Design one pivot pin to serve all three main joints of our locking pliers; at 600,000 a year I don't want three kinds.

Each joint has two 2 mm cheeks, 7 mm apart and 11 mm over all. One cheek has a 6.7 mm hole, the other 5.5 mm. Between them turns a jaw 6.8 mm thick or a link 4 mm thick, with a 6.7 mm hole. The worst joint carries 13.5 kN across the pin, shared between the cheeks, while the part turns through up to about 60° in one squeeze.

The joint must stay free after assembly, with 0.1 to 0.2 mm of play on the pin, and the cheeks must not be squeezed together. It gets a drop of oil now and then. Stay inside 20 mm overall thickness.

An ordinary rivet swells and pulls the cheeks together when it is set, and either would bind the joint. This one has a shoulder. A 6.5 mm journal, 9 mm long, passes the wider hole and the turning part, then seats on the inner face of the far cheek. Only the 5.5 mm tenon beyond it is spun over. The journal keeps its size and 0.2 mm of play.

It must be hard where it bears and soft where it is set. Cold-headed 23MnB4 allows both: the bearing length is induction hardened to 38 HRC and the tenon's end stays soft.

The weakest shear plane is at the shoulder, where 13,500 / (2 × 23.8 mm²) gives 284 MPa. Bending comes on top, so the worst joint needs a load test.

The domed heads are 9 mm across and 2.2 mm high, enough to cover the 6.7 mm hole. Over them the joint measures 15.4 mm.

The part in FreeCAD (millimetres):

```python
"""Rivet."""

import math

import FreeCAD as App
import Part
from FreeCAD import Vector

RIVET, JOURNAL_D = (5.5, 9, 2.2), 6.5  # a pivot is set against its journal's shoulder, so it can't pinch what turns on it
SHEET, FRONT_W = 2, 11


def rivet(shank, head, high, grip):
    top = grip / 2 + high
    dome = (high**2 + (head / 2) ** 2) / (2 * high)
    rim = math.degrees(math.acos(head / 2 / dome))
    cap = Part.makeSphere(dome, Vector(0, 0, top - dome), Vector(0, 0, 1), rim, 90, 360)
    body = Part.makeCylinder(shank / 2, grip, Vector(0, 0, -grip / 2))
    return body.multiFuse([cap, cap.mirror(Vector(0, 0, 0), Vector(0, 0, 1))])


journal = Part.makeCylinder(JOURNAL_D / 2, FRONT_W - SHEET, Vector(0, 0, SHEET - FRONT_W / 2))
pivot = rivet(*RIVET, FRONT_W).fuse(journal).removeSplitter()

result = pivot
Part.show(result)
```
